This housing carries the hooks that hold a drone's cargo. One per aircraft, 60 a year. Datum: the hook shaft's axis, midway between the hooks; x across, y rearward, z up, in mm.

- Shaft: along x, in two flanged bushes 16 outside.
- Hooks: 6.35 thick at x ±41.4, reaching z −117. Shut, their front edges at y 7 need a stop. They swing 60° rearward.
- Mounting plate: z 50, M4 at (±30, ±35).
- Locating pins: below z −50, M6 at y ±58.
- Brace: below z −50, M4 at (±28, −6).
- Left, x −50: motor adapter, three M4 at 25.5 radius, at 45°, 135° and 250° from +y toward +z; hand-lever pin, 5 across, at y −47.6, z 15.5.
- Right, x 50: electronics box, M4 at y ±30, z −6; M8 × 1 sensor at y 5, z −32.
- End covers: y ±75, each held by two 2.9 mm tapping screws from below, at (±22, ±68).
- Spring leg: 2 mm wire, held at the roof at (19.6, −9.5).
- Leads: through 12 mm grommets, in the mounting plate at (0, 58) and in the right wall at y 18, z 18.
- Load: 1,700 N downward in landing.
- Outdoors.

Neighbours on all six sides suggest a square tube: four flat walls, and two open ends for fitting the hooks. I saw 150 mm from 100 × 100 × 4 mm tube in 6061. At sixty a year this beats hollowing a block.

The bush seats are reamed in line through both side walls. Each carries half of 1,700 N on 16 × 4 mm, or 13 MPa. The hooks hang close beside those walls, so they bend the shaft little.

Two slots, 13.5 mm wide, run through the floor and out at the rear, so the hooks can swing right out. The slots' front ends, at y 7, are the hooks' stops. The 4 mm walls are tapped for the mounting, brace, electronics and sensor threads. Plain holes take the pins', the adapter's and the covers' screws, the hand-lever pin, the leads and the spring's leg. Through the two large holes in the roof a key reaches the pins' screws, and through the three in the right wall the adapter's; the leads then use one of each. The box is anodised.

The model, in OpenSCAD:

```openscad
// Release box. A length of 100 x 100 x 4 tube.

$fn = 96;
eps = 0.01;

CLEAR_3 = 3.4;
CLEAR_4 = 4.5;
CLEAR_6 = 6.6;
GROMMET = 12;

// Rotations that point +z along each direction
UP = [0, 0, 0];
DOWN = [180, 0, 0];
EAST = [0, 90, 0];
WEST = [0, -90, 0];

function polar(r, angle) = [r * cos(angle), r * sin(angle)];

function corners(x, y) = [[x, -y], [x, y], [-x, y], [-x, -y]];

BOX = 100;
BOX_WALL = 4;
BOX_L = 150;
HOOK_T = 6.35;
HOOK_X = BOX / 2 - BOX_WALL - 1.4 - HOOK_T / 2;
HOOK_SLOT = 13.5;
HOOK_STOP = 7;
LEVER_ANGLE = 162;
SAFETY_PIN = 5;
SAFETY_AT = polar(50, LEVER_ANGLE);
BRACE_Y = -6;
BRACE_SCREWS = [-28, 28];
SPRING_WIRE = 2;
SPRING_R = 9.5;
SPRING_PITCH = 2.2;
SPRING_WRAP = 7 * 360 + 45;
SPRING_KNEE = 3;
SPRING_L = SPRING_PITCH * SPRING_WRAP / 360;
SPRING_X = HOOK_X - HOOK_T / 2 - SPRING_KNEE - SPRING_L;
BOX_BOLTS = corners(30, 35);
LOCATORS = [-58, 58];
COVER_SCREWS = corners(22, 68);
ADAPTER_BOLTS = [for (a = [45, 135, 250]) polar(25.5, a)];
DRIVER_BOLTS = [[-30, -6], [30, -6]];
SENSOR_AT = [5, -32];

// A hole from a point along a direction.
module bore(at, along, d, depth = BOX_WALL) {
    translate(at)
        rotate(along)
            translate([0, 0, -0.5])
                cylinder(d = d, h = depth + 0.5 + eps);
}

module box_holes() {
    bore([-BOX / 2, 0, 0], EAST, 16, BOX);

    // Top
    for (p = BOX_BOLTS) bore([p.x, p.y, BOX / 2], DOWN, 4);
    for (y = LOCATORS) bore([0, y, BOX / 2], DOWN, GROMMET + 0.5);
    bore([SPRING_X, -SPRING_R, BOX / 2], DOWN, SPRING_WIRE + 0.2);

    // Bottom
    for (y = LOCATORS) bore([0, y, -BOX / 2], UP, CLEAR_6);
    for (p = COVER_SCREWS) bore([p.x, p.y, -BOX / 2], UP, CLEAR_3);
    for (x = BRACE_SCREWS) bore([x, BRACE_Y, -BOX / 2], UP, 4);

    // Sides
    bore([-BOX / 2, SAFETY_AT.x, SAFETY_AT.y], EAST, SAFETY_PIN + 0.2);
    for (p = ADAPTER_BOLTS) bore([-BOX / 2, p.x, p.y], EAST, CLEAR_4);
    for (p = DRIVER_BOLTS) bore([BOX / 2, p.x, p.y], WEST, 4);
    bore([BOX / 2, SENSOR_AT.x, SENSOR_AT.y], WEST, 8);
    for (p = ADAPTER_BOLTS) bore([BOX / 2, p.x, p.y], WEST, GROMMET);
}

module hook_slots() {
    for (x = [-HOOK_X, HOOK_X])
        translate([x - HOOK_SLOT / 2, HOOK_STOP])
            offset(r = 3.3) offset(delta = -3.3)
                square([HOOK_SLOT, BOX_L / 2 + 8 - HOOK_STOP]);
}

module tube() {
    rotate([90, 0, 0])
        linear_extrude(BOX_L, center = true)
            difference() {
                square(BOX, center = true);
                square(BOX - 2 * BOX_WALL, center = true);
            }
}

difference() {
    tube();

    // The slots run under the side walls, which stay whole above the floor
    translate([0, 0, -BOX / 2 - eps]) {
        linear_extrude(BOX_WALL + eps)
            hook_slots();
        linear_extrude(BOX_WALL + 2 * eps)
            intersection() {
                hook_slots();
                square([BOX - 2 * BOX_WALL, 2 * BOX_L], center = true);
            }
    }

    box_holes();
}
```
